When a pool robot stops, the dirt in its basket must not fall back out of the inlet. This part closes the inlet by itself and lets about 13 m³/h in while the pump runs, along with leaves and twigs. It should open to about 60°.

Datum: centre of the inlet opening, on the flat top face that surrounds it. The opening is 148 mm long and 23 mm wide. Along one long side, 20.5 mm from the centre, the face has four holes of 4.2 mm through a 2.5 mm wall, at 20 and 60 mm to each side of the middle. Below these holes is a pocket 15 mm deep, open at its foot, and the robot's floor lies 12 mm further down. The face reaches 15 mm from the centre on the free side and 77 mm at the ends.

It is fitted without tools, and stays under chlorinated water at 5 to 45 °C. 30,000 a year.

A soft sheet can be seal, hinge and spring at once, so the flap is a single TPE moulding with no pin to clog with sand.

It is 1.4 mm thick and 153 × 40 mm. It overlaps the opening by 2.5 mm at the ends and 3 mm along the free edge. That is enough to seal, yet leaves the edge easy for the water to lift. The strip between the opening and the row of holes, 9 mm wide, does the bending, and the sheet's own spring lays it shut again.

Four knobs hold it. Each has a neck 4 mm across and 2.5 mm long, to suit the wall, and a head of 5.2 mm that tapers into a tail, 3.5 mm thick at the head and, for draft, 3 mm at its end. The tail is put through the 4.2 mm hole and pulled from under the pocket until the head snaps out behind the wall. Without it there is nothing to pull: a bare taper down to 2.4 mm jams after 1.6 mm, with its tip still 0.9 mm inside the wall. The tail ends 25 mm below the wall once fitted. Before the pull it hangs over 5 mm out of the pocket for the fingers, and afterwards it stays 2 mm clear of the robot's floor. The same softness lets the heads strip out of a plain two-part mould.

The model, in build123d:

```python
"""Inlet flap, drawn upside down: its origin is the brief's datum, but z points down, the way the knobs go through the wall."""

import math
from build123d import *

WALL = 2.5
DRAFT = 0.6
SLOT = (150, 25)
INLET_KNOBS = (-60, -20, 20, 60)
TAIL = 25  # from the wall to the end of a knob's tail; the robot's floor lies 27 below the wall


def lean(height, draft=DRAFT):
    return abs(height) * math.tan(math.radians(draft))


def strokes(points, z=0):
    """The lines (two points) and arcs (three) round corners (x, y), or (x, y, radius) where they are rounded."""
    at, corners, out = [Vector(p[0], p[1], z) for p in points], [], []
    for k, p in enumerate(points):
        a, b = (at[k - 1] - at[k]).normalized(), (at[(k + 1) % len(at)] - at[k]).normalized()
        if len(p) > 2 and p[2] > 0:
            half = math.radians(a.get_angle(b)) / 2
            reach = p[2] / math.tan(half)
            corners.append((at[k] + a * reach, at[k] + (a + b).normalized() * (p[2] / math.sin(half) - p[2]), at[k] + b * reach))
        else:
            corners.append((at[k],))
    for corner, after in zip(corners, corners[1:] + corners[:1]):
        out += [corner] * (len(corner) > 1) + [(corner[-1], after[0])] * ((corner[-1] - after[0]).length > 1e-6)
    return out


def edge(stroke):
    return Edge.make_line(*stroke) if len(stroke) == 2 else Edge.make_three_point_arc(*stroke)


def outline(points, z=0):
    return Wire([edge(s) for s in strokes(points, z)])


def ruled(levels):
    """A solid through outlines, given as strokes at several heights, with flat and conical sides wherever they can be."""
    faces = [Face(Wire([edge(s) for s in level])) for level in (levels[0], levels[-1])]
    for lower, upper in zip(levels, levels[1:]):
        for a, b in zip(lower, upper):
            e, f, way = edge(a), edge(b), (a[1] - a[0]).cross(a[-1] - a[1])
            if len(a) == 2 and (a[1] - a[0]).normalized().cross((b[1] - b[0]).normalized()).length < 1e-8:
                faces.append(Face(Wire.make_polygon([*a, *b[::-1]])))
            elif len(a) == 3 and (f.arc_center - e.arc_center).cross(way.normalized()).length + abs(e.length / e.radius - f.length / f.radius) < 1e-6:
                faces.append(Face.revolve(Edge.make_line(a[0], b[0]), math.degrees(e.length / e.radius), Axis(e.arc_center, way.normalized())))
            else:
                faces.append(Face.make_surface_from_curves(e, f))
    return Solid(Shell(faces))


def inset(points, by):
    """The same corners, moved inward."""
    hand = math.copysign(1, sum(a[0] * b[1] - a[1] * b[0] for a, b in zip(points, points[1:] + points[:1])))
    out = []
    for a, p, b in zip(points[-1:] + points[:-1], points, points[1:] + points[:1]):
        u, v = (Vector(p[:2]) - Vector(a[:2])).normalized(), (Vector(b[:2]) - Vector(p[:2])).normalized()
        way = (u + v) * (hand * by / (1 + u.dot(v)))
        radius = [max(p[2] - by * math.copysign(1, hand * u.cross(v).Z), 0.2)] if len(p) > 2 and p[2] else []
        out.append((p[0] - way.Y, p[1] + way.X, *radius))
    return out


def frame(x0, x1, y0, y1, r=0):
    return [(x0, y0, r), (x1, y0, r), (x1, y1, r), (x0, y1, r)]


def pad(points, z0, z1, draft=DRAFT, mode=Mode.ADD):
    """An outline extruded from z0 to z1, leaning in by the draft on its way."""
    top = inset(points, lean(z1 - z0, draft))
    return BasePartObject(ruled([strokes(points, z0), strokes(top, z1)]) if draft else Solid.extrude(Face(outline(points, z0)), (0, 0, z1 - z0)), mode=mode)


def turned(profile, mode=Mode.ADD):
    """A profile of (r, z) revolved about z."""
    return BasePartObject(Solid.revolve(Face(Plane.XZ * outline(profile)), 360, Axis.Z), mode=mode)


def knob(grip, mode=Mode.ADD):
    """A rubber knob on z = 0 that is pulled through a wall by its tail."""
    return turned([(0, -1), (2, -1), (2, grip), (2.6, grip + 0.3), (2.6, grip + 1), (1.5 + lean(TAIL - 2.5), grip + 2.5), (1.5, grip + TAIL), (0, grip + TAIL)], mode)


INLET = (SLOT[0] + 1, SLOT[1] + 1)
INLET_LEDGE = INLET[1] / 2 + 7.5

with BuildPart() as flap:
    pad(frame(-INLET[0] / 2 - 1, INLET[0] / 2 + 1, -INLET[1] / 2 - 1.5, INLET_LEDGE + 5, 4), 0, -1.4, 0)
    with Locations(*[(x, INLET_LEDGE) for x in INLET_KNOBS]):
        knob(WALL)

result = flap.part
```
